A servo motor's stator is a ring of twelve single teeth, each wound before the ring is closed. This is the iron of one tooth, 30° of the ring. Eleven a motor make 66,000 a year; the twelfth carries a key on its back and should come from the same tooling.

Dimensions run from the motor's axis.

- Outside: the closed ring must measure 120.08 to 120.12 mm for a shrink fit.
- Inside: rotor 66.6 mm across, ten poles, 4,000 rpm; keep 0.7 mm of air.
- Length 64 mm.
- Coil: 40 turns of 1.25 mm wire on 0.25 mm film, with 1.7 mm left between neighbouring coils.
- End insulators locate by a 2.9 mm peg, 2 mm long, at radius 56.3 mm on the tooth's middle.
- Neighbouring teeth must line up by themselves and be joined from outside, with nothing proud of the ring.

Ten poles at 4,000 rpm make 333 Hz, so the iron has to be thin sheet. I use 0.5 mm M400-50A, stamped and interlocked into a 64 mm pack in the die. For the keyed tooth, one trimming punch is drawn back.

The tooth is 11 mm wide. Beside it the coil has 15.8 mm of length and 3.0 to 7.3 mm of thickness, 81 mm². Forty wires fill 49 mm² of that, or 0.60, which a loose tooth allows because it is open on both sides.

Half the tooth's flux goes each way round, so 5.5 mm of yoke would match it. There is 5.7 mm beside the seam and 5.2 mm under its weld groove, where the flux is a little denser. A half-round tongue of 1.97 mm enters a 2 mm groove in the next segment and lines up the yokes. Each seam lies in a groove 0.5 mm deep, which keeps a laser weld below the shrink fit.

The 3 mm peg hole is on the tooth's centreline, where the flux divides. The bore is 68 mm, and the slots open by 3 mm.

CAD program (FreeCAD, mm):

```python
"""Stator lamination. One segment's sheets, interlocked to a pack in the die; drawn solid, without the interlocks"""

import math

import FreeCAD as App
import Part
from FreeCAD import Vector

BORE = 120  # nominal size of the seat that the closed ring is shrunk into
SHEET = 0.5
LAYERS = 128
STACK = LAYERS * SHEET
TEETH = 12
STATOR_D = BORE + 0.08  # shrink fit: the least size of the welded ring, which is gauged to +0.04 / 0
SEAM_ANGLE = 180 / TEETH  # from a tooth to where its yoke butts on the next
TONGUE_AT = 57  # half-round tongue and groove that line up neighbouring segments
TONGUE_GROOVE_D = 2
TONGUE_D = TONGUE_GROOVE_D - 0.03
TONGUE_ROOT_R = 0.25
WELD_GROOVE = (1.25, 0.5)  # radius and depth: keeps each seam's bead below the shrink fit
STATOR_BORE = 68
TOOTH_W = 11
SHOE = 35.5  # from the axis to the underside of a tooth's shoe
YOKE = 52.5  # from the axis to the yoke
SLOT_OPENING = 3
SLOT_R = 0.5
PEG_AT = 56.3
PEG_D = 3

Z = Vector(0, 0, 1)


def polar(r, angle):
    return Vector(r * math.cos(math.radians(angle)), r * math.sin(math.radians(angle)), 0)


def slope(length, angle):
    return length * math.tan(math.radians(angle))


def in_slot(along, across):
    """A point given along and across a tooth, seen from the middle of the slot beside it."""
    r, angle = math.hypot(along, across), math.degrees(math.atan2(across, along))
    return polar(r, angle - 180 / TEETH)


def mirrored(points):
    """One side of a slot, from its mouth outward, and the other side back again."""
    return [*points, *[Vector(p.x, -p.y, 0) for p in reversed(points) if abs(p.y) > 1e-6]]


def stator_slot():
    """A slot about the x axis, with its opening into the bore."""
    shoe_tip = slope(SHOE, 180 / TEETH) - SLOT_OPENING / 2 / math.cos(math.pi / TEETH) - TOOTH_W / 2
    corners = mirrored([
        Vector(STATOR_BORE / 2 - 2, -SLOT_OPENING / 2, 0),
        in_slot(SHOE, TOOTH_W / 2 + shoe_tip),
        in_slot(SHOE, TOOTH_W / 2),
        in_slot(YOKE, TOOTH_W / 2),
        Vector(YOKE / math.cos(math.pi / TEETH), 0, 0),
    ])
    slot = Part.Face(Part.makePolygon([*corners, corners[0]])).extrude(Z * STACK)
    upright = [e for e in slot.Edges if abs(e.CenterOfMass.z - STACK / 2) < 0.1]
    return slot.makeFillet(SLOT_R, [e for e in upright if abs(e.CenterOfMass.y) > SLOT_OPENING / 2 + 0.1])


def segment():
    """The tooth along x with its share of the yoke: a tongue on one seam, a groove in the other."""
    weld_r, weld_depth = WELD_GROOVE
    seams = (-SEAM_ANGLE, SEAM_ANGLE)
    groove, tongue = [polar(TONGUE_AT, angle) for angle in seams]

    outer = [polar(STATOR_D / 2, angle) for angle in (-SEAM_ANGLE, 0, SEAM_ANGLE)]
    inner = [polar(STATOR_BORE / 2, angle) for angle in (SEAM_ANGLE, 0, -SEAM_ANGLE)]
    outline = Part.Wire([
        Part.Arc(*outer).toShape(),
        Part.LineSegment(outer[-1], inner[0]).toShape(),
        Part.Arc(*inner).toShape(),
        Part.LineSegment(inner[-1], outer[0]).toShape(),
    ])
    body = Part.Face(outline).extrude(Z * STACK)

    slot = stator_slot()
    for angle in seams:
        body = body.cut(slot.rotated(Vector(), Z, angle))
        body = body.cut(Part.makeCylinder(weld_r, STACK, polar(STATOR_D / 2 + weld_r - weld_depth, angle)))

    body = body.fuse(Part.makeCylinder(TONGUE_D / 2, STACK, tongue))
    # turned to keep the cylinder's start line out of the groove's wall
    body = body.cut(Part.makeCylinder(TONGUE_GROOVE_D / 2, STACK, groove).rotated(groove, Z, -90))
    body = body.removeSplitter()

    middles = [centre + Z * (STACK / 2) for centre in (groove, tongue)]
    ends = [
        e for e in body.Edges
        if any(e.CenterOfMass.distanceToPoint(m) < TONGUE_GROOVE_D / 2 + 0.1 for m in middles)
    ]
    body = body.makeFillet(TONGUE_ROOT_R, ends)

    return body.cut(Part.makeCylinder(PEG_D / 2, STACK, Vector(PEG_AT, 0, 0)))


result = segment()
Part.show(result)
```
